- Five cables leave a plastic electronics hood through an opening in its end wall. This part closes the opening round them.
- Opening: 86 mm wide and 44 high from the deck that the hood stands on, with 8 mm upper corners. The wall is 1.6 mm thick.
- Datum: middle of the opening, at deck level. Cable centres are 34 mm up.
- Four 6 mm cables at -32, -16, 0 and +16 mm; one 3 mm cable at +32.
- The hood is lifted off straight up for service, while cables and deck stay.
- Dust, splashes and vibration; no other load.
- 12 a year.

The hood comes off and the cables stay, so the seal belongs to the deck. It is a block of soft closed-cell foam, which doesn't soak up splashes, glued down by its straight lower edge, and the hood's opening slides over it.

The block is 3 mm larger than the opening at each side and at the top: 92 x 47 mm, with 11 mm corners. Above the 6 mm cables there are 10 mm of foam, which the hood squeezes by 3. That presses the foam onto them and steadies them.

It is 8 mm thick against a 1.6 mm wall, so foam bulges on both faces and the edge can't slip past. The holes have the cables' own diameters and are closed all round, so the cables are threaded before their ends are fitted. The foam is laser-cut, the 3 mm hole too: a drill would tear it.

The part in FreeCAD (millimetres):

```python
"""Hood seal. Foam that fills the hood's notch; the hood squeezes it onto the cables by 30%.
Drawn lying flat: x runs across the opening from its middle, y up from the deck, z through the foam's thickness."""

import math
import FreeCAD as App
import Part
from FreeCAD import Vector

HOOD_NOTCH = (86, 44)
HOOD_SEAL_T, HOOD_SEAL_Z, HOOD_SEAL_SPARE = 8, 34, 3  # the foam block in that notch, the height of the cables in it, and what the hood squeezes
TRUNK_PLUGS, BEACON_PLUG = [(x, -34) for x in (-32, -16, 0, 16)], (32, -30)  # the 6 mm cables and the 3 mm one; only the first figure of each, its place across the opening, is used here
TRUNK_D = 6
THIN_D = 3


def plate(face, thickness, *holes):
    """A flat piece with holes, given as (diameter, places)."""
    piece = face.extrude(Vector(0, 0, thickness))
    drills = [Part.makeCylinder(d / 2, thickness + 2, Vector(x, y, -1)) for d, places in holes for x, y in places]
    return piece.cut(drills)


def tongue_shape(width, reach, radius):
    """A face with a straight lower edge, by which the piece is fixed, and rounded upper corners."""
    side, top = width / 2, reach - radius
    inner = side - radius
    diagonal = radius * math.sqrt(0.5)
    return Part.Face(Part.Wire([
        Part.LineSegment(Vector(-side, 0, 0), Vector(side, 0, 0)).toShape(),
        Part.LineSegment(Vector(side, 0, 0), Vector(side, top, 0)).toShape(),
        Part.Arc(Vector(side, top, 0), Vector(inner + diagonal, top + diagonal, 0), Vector(inner, reach, 0)).toShape(),
        Part.LineSegment(Vector(inner, reach, 0), Vector(-inner, reach, 0)).toShape(),
        Part.Arc(Vector(-inner, reach, 0), Vector(-inner - diagonal, top + diagonal, 0), Vector(-side, top, 0)).toShape(),
        Part.LineSegment(Vector(-side, top, 0), Vector(-side, 0, 0)).toShape(),
    ]))


blank = tongue_shape(HOOD_NOTCH[0] + 2 * HOOD_SEAL_SPARE, HOOD_NOTCH[1] + HOOD_SEAL_SPARE, 8 + HOOD_SEAL_SPARE)

result = plate(blank, HOOD_SEAL_T, (TRUNK_D, [(x, HOOD_SEAL_Z) for x, _ in TRUNK_PLUGS]), (THIN_D, [(BEACON_PLUG[0], HOOD_SEAL_Z)]))
Part.show(result)
```
